Behind a gripper's soft pad face sits this rigid body, in the middle of three optical sensors that watch the object slide. Z 0 is the sensor board's front; angles are about the pad's axis; millimetres.

- The face is a polyurethane disc, 30 across and 1.5 thick, bonded on. Its rim has three round notches, 6.2 across, centred on the screws' axes.
- The lenses stand 3.8 high at 50°, 170° and 290°, from radius 15.6 outward, 12 wide. They focus 2.4 in front of themselves, and the object must lie there.
- M3 threads, 4 deep, start at Z −1.6, on radius 16.5 at 110°, 230° and 350°. M3 × 8 cap screws are on hand, with heads 3 high that must not touch the object.
- Squeeze 45 N, with up to about 14 N of sideways drag on the face.
- Six a year.

The optics fix the height: 3.8 + 2.4 = 6.2 mm to the object, less the 1.5 mm face, leaves 4.7 mm for this body. At 45 N over a 30 mm disc the pressure is only 0.06 MPa, so solid PLA is ample. It prints flat on its back.

Screws under the face would be buried, so they go through three ears between the lenses. The ears taper from 10 mm at the root, where they carry the disc, to 6.5 mm at the tip; even the root is 5.5 mm clear of the lenses. Their thickness is squeezed from both sides. At 2.9 mm the heads end at 5.9 mm, 0.3 mm behind the object, and the screw tips stop 0.5 mm short of the threads' floor. The disc's rim is cut away round each head.

Polyurethane doesn't bond well to a smooth print when an object drags it sideways. Seven grooves, 1 mm wide at the mouth and 1.8 mm at the floor, fill with glue and key it in place. They are printed in fine layers.

The model, in build123d:

```python
"""Pad body."""

from build123d import *

CLEAR = {2: 2.4, 2.5: 2.9, 3: 3.4}  # clearance holes
BORE = {2.5: 5.2, 3: 6.2}  # counterbores
PLATE_R = 20.5
SENSOR_BOLT_R = 16.5
EAR_ANGLE = 110
LENS_H = 3.8
LENS_GAP = 2.4  # the optics focus so far in front of the lenses, and the pad's face lies there
PAD_D, PAD_T, FACE_T, PAD_EAR_W, PAD_EAR_T = 30, LENS_H + LENS_GAP, 1.5, (10, 6.5), 2.9  # the ears taper from root to tip
DOVETAILS, DOVETAIL_PITCH, DOVETAIL_W, DOVETAIL_H, DOVETAIL_LAND = 7, 3.5, (1, 1.8), 1, 0.4  # grooves: wide at the mouth and at the floor
BASE = (Align.CENTER, Align.CENTER, Align.MIN)
UP = (0, 0, 1)
CUT = Mode.SUBTRACT


def rod(d, start, way, length, mode=Mode.ADD):
    with Locations(Plane(start, z_dir=way)):
        Cylinder(d / 2, length, align=BASE, mode=mode)


def hole(d, start, way, length):
    rod(d, start, way, length, CUT)


top, (mouth, floor), (root, tip) = PAD_T - FACE_T, DOVETAIL_W, PAD_EAR_W
with BuildPart() as pad:
    Cylinder(PAD_D / 2, top, align=BASE)
    with BuildSketch(Plane.YZ):  # the dovetails fill with the face's glue, and key it to the print
        with GridLocations(DOVETAIL_PITCH, 1, DOVETAILS, 1):
            half = [(floor / 2, top - DOVETAIL_H), (mouth / 2, top - DOVETAIL_LAND), (mouth / 2, top)]
            Polygon(*half, *[(-x, z) for x, z in half[::-1]], align=None)
    extrude(amount=PAD_D, both=True, mode=CUT)
    with BuildSketch(), PolarLocations(0, 3, EAR_ANGLE):
        Polygon((PAD_D / 2 - 2, -root / 2), (PLATE_R, -tip / 2), (PLATE_R, tip / 2), (PAD_D / 2 - 2, root / 2), align=None)
    extrude(amount=PAD_EAR_T)
    with PolarLocations(SENSOR_BOLT_R, 3, EAR_ANGLE):
        hole(CLEAR[3], (0, 0, 0), UP, PAD_EAR_T)
        hole(BORE[3], (0, 0, PAD_EAR_T), UP, PAD_T)

result = pad.part
```
